This wall closes the right side of a gantry machine above its belt opening. It also carries the air unit and a cable shelf.

The datum is the front posts' outer face, with heights above the floor.
- Posts: the gap between them runs from 70 to 830 mm. The wall must lie flush with them, on members set back by 1.5 mm.
- Members: one from 939 to 1,049 mm high, one from 1,778.5 to 1,818.5 mm. Both have M4 threads at 120, 450 and 780 mm, at half their height.
- Shelf inside: M4 nuts at 220, 500 and 780 mm, 1,407 mm high.
- Air unit outside, 0.8 kg: M4 screws at 673 and 757 mm, and two 10 mm outlets through the wall at 652 and 694 mm, all at 1,335 mm.
- The opening below 939 mm stays free.
- A cable chain moves 10.5 mm inside the wall. People may lean a hand on it, about 50 N.
- 150 a year.

The set-back of the members fixes the thickness: 1.5 mm sheet ends flush with the posts. A flat blank of DC01, laser-cut and powder coated, suits the joints, since everything it meets lies in one plane.

It is 758 mm wide, with a 1 mm seam at each post, and runs from 939 to 1,818.5 mm, the full height of both members. Six 4.5 mm holes fix it to them. Three more take the shelf and two the air unit. The outlets pass through 12 mm holes, with 1 mm to spare all round.

The flat sheet's weakness is its stiffness. Only the top and bottom are held, 730 mm apart. Taken as a strip of full width, it bends 50 x 730³ / (48 x 210,000 x 213) = 9 mm under a 50 N hand. That leaves 1.5 mm to the chain. Near a free edge only about half the width helps, so the same hand bends it about 18 mm, 7.5 mm more than the gap.

An upright 20 x 8 mm flat steel bar is therefore stitch-welded inside along each side edge, 5 mm in from it, before the wall is coated. The front bar runs from 1,075 to 1,775 mm high, clear of the upper member and of the track's base plate, which reaches 1,067 mm. The rear bar runs from 1,210 to 1,775 mm, because a fixed motor below it, up to 1,193 mm high, ends only 1.5 mm inside the wall. One bar alone, with 20 x 8³ / 12 = 853 mm⁴, bends 50 x 730³ / (48 x 210,000 x 853) = 2.3 mm. Under the rear bar, 161 mm of sheet stay bare. If 160 mm of their width helps, with 45 mm⁴, they add 50 x 161³ / (12 x 210,000 x 45) = 1.8 mm for a hand at mid-height. That makes 4.1 mm, against the gap of 10.5 mm. By then the sheet rests on the motor's end, which stands still, so a hand lower down bends it less.

In the middle, the bars and members hold the sheet on four sides, about 730 mm apart each way. With a plate stiffness of 64,900 N mm, it bends 0.0116 x 50 x 730² / 64,900 = 4.8 mm. The bars carry at most half the load each and add (2.3 + 4.1) / 4 = 1.6 mm. That makes 6.4 mm, so the 50 N hand stays clear of the chain, but a push of about 80 N can still touch it.

The shelf's designer is asked for one change: the shelf reaches 826 mm from the datum and must end at 795 mm, to make room for the rear bar.

The part in build123d (millimetres):

```python
"""Right wall."""

from build123d import *

RIGHT = (1, 0, 0)
BACK = (0, 1, 0)
UP = (0, 0, 1)
CLEAR = {3: 3.4, 4: 4.5, 5: 5.5, 6: 6.6}
HEIGHT = 1820
DEPTH = 900
SKIN = 1.5
POST = 70
MEMBER = 40
SEAM = 1  # gap between a panel and a post
TOP = HEIGHT - SKIN
SIDE_BEAM, SIDE_BEAM_TOP = 110, 1049
SIDE_SCREWS = (-330, 0, 330)  # along y from the middle
CHAIN_H = 24
Y_CHAIN_BEND = (250, 1329)
Y_CHAIN_R = 50
SHELF_SCREWS = (220, 500, 780)
SHELF_Z = Y_CHAIN_BEND[1] + Y_CHAIN_R + CHAIN_H / 2
SHELF_SCREW_Z = SHELF_Z + 16
AIR_AT, AIR_PITCH, AIR_ELBOW = (715, 1335), 42, (10, 18)  # the air unit hangs outside the right wall; its outlets' diameter and reach
AIR_OUTLETS, AIR_SCREWS = (-1.5 * AIR_PITCH, -0.5 * AIR_PITCH), (-AIR_PITCH, AIR_PITCH)
BAR_W, BAR_T, BAR_INSET = 20, 8, 5  # flat bars that stiffen the side edges
BAR_FEET, BAR_TOP = (1075, 1210), 1775  # the front bar clears the track's base plate, the rear one the motor
TOP_Z = TOP - MEMBER / 2
BELOW_FACE = (Align.CENTER, Align.CENTER, Align.MAX)
CUT = Mode.SUBTRACT


def at(origin, z=UP, x=None):
    """A place whose z axis points along z, and its x axis along x."""
    return Location(Plane(origin, x_dir=x or (BACK if abs(z[0]) > 0.9 else RIGHT), z_dir=z))


def block(xs, ys, zs, mode=Mode.ADD):
    """A box between two values on each axis; a single number is a width about the origin."""
    spans = [sorted(s) if isinstance(s, tuple) else (-s / 2, s / 2) for s in (xs, ys, zs)]
    with Locations(tuple((a + b) / 2 for a, b in spans)):
        Box(*(b - a for a, b in spans), mode=mode)


def holes(points, out, d, depth, lead_in=0):
    """Holes into the face that looks along out."""
    with Locations(*[at(p, out) for p in points]):
        Cylinder(d / 2, depth, align=BELOW_FACE, mode=CUT)
        if lead_in:
            Cone(d / 2, d / 2 + lead_in, lead_in, align=BELOW_FACE, mode=CUT)


UPPER_SCREWS = [(DEPTH / 2 + y, z) for y in SIDE_SCREWS for z in (SIDE_BEAM_TOP - SIDE_BEAM / 2, TOP_Z)]
SIDE_PANEL = (POST + SEAM, DEPTH - POST - SEAM)


def make_left_wall():
    with BuildPart() as sheet:
        block((0, SKIN), SIDE_PANEL, (SIDE_BEAM_TOP - SIDE_BEAM, TOP))
        holes([(SKIN, y, z) for y, z in UPPER_SCREWS], RIGHT, CLEAR[4], SKIN)
    return sheet.part


with BuildPart() as sheet:
    add(make_left_wall())
    holes([(SKIN, y, SHELF_SCREW_Z) for y in SHELF_SCREWS] + [(SKIN, AIR_AT[0] + y, AIR_AT[1]) for y in AIR_SCREWS], RIGHT, CLEAR[4], SKIN)
    holes([(SKIN, AIR_AT[0] + y, AIR_AT[1]) for y in AIR_OUTLETS], RIGHT, AIR_ELBOW[0] + 2, SKIN)
    for edge, way, foot in zip(SIDE_PANEL, (1, -1), BAR_FEET):  # stitch-welded inside, they keep a leaning hand off the chain
        block((-BAR_T, 0), (edge + way * BAR_INSET, edge + way * (BAR_INSET + BAR_W)), (foot, BAR_TOP))

result = sheet.part
```
